One end of a fixed work platform is carried out from a machine's side wall by this part. From the outer face of a mounting flange and the underside of the deck, the platform reaches out 1,046 mm to its skirt. The flange is 110 mm wide and runs from 85 to 605 mm below the deck, with bolts 440 mm apart in height. Three joists, 60 mm square, butt against the part just under the deck at 381, 696 and 1,011 mm out. In the worst case 300 kg stands at the outer edge, plus about 100 kg of platform. Six per year.

Loaded at its tip, the cantilever has to bring about 3.7 kN m into the flange. I make it a single upright S235 plate, 6 mm thick, cut by laser and welded to flange, deck, joists and skirt.

At the wall it is 595 mm deep, of which 510 meet the flange, and it ends 10 mm short of the flange's lower end, which leaves room for the weld. Bending over those 510 mm is only about 14 MPa, low enough for the free lower edge to need no stiffener. The depth pays off in the bolts: spread over 440 mm, the moment pulls them with about 8.4 kN in all.

The lower edge rises to 435 mm deep at 746 mm out and 230 mm at the tip, since the moment falls toward the end. That still covers the full height of every joist. The top edge is straight and carries the deck.

The part in CadQuery (millimetres):

```python
"""Cheek bracket."""

import cadquery as cq

BRACKET_Z = 1000
INNER = 780  # from the centre line to the cheeks and side plates
CHEEK = 12
FAR_Y = (900, 1850)
FAR_Z = 1345

wall = INNER + CHEEK

reach = FAR_Y[1] - wall - 12

result = (
    cq.Workplane("XY")
    .polyline([(0, 0), (0, BRACKET_Z - 250 - FAR_Z), (reach - 300, BRACKET_Z - 90 - FAR_Z), (reach, -230), (reach, 0)])
    .close()
    .extrude(6)
)
```
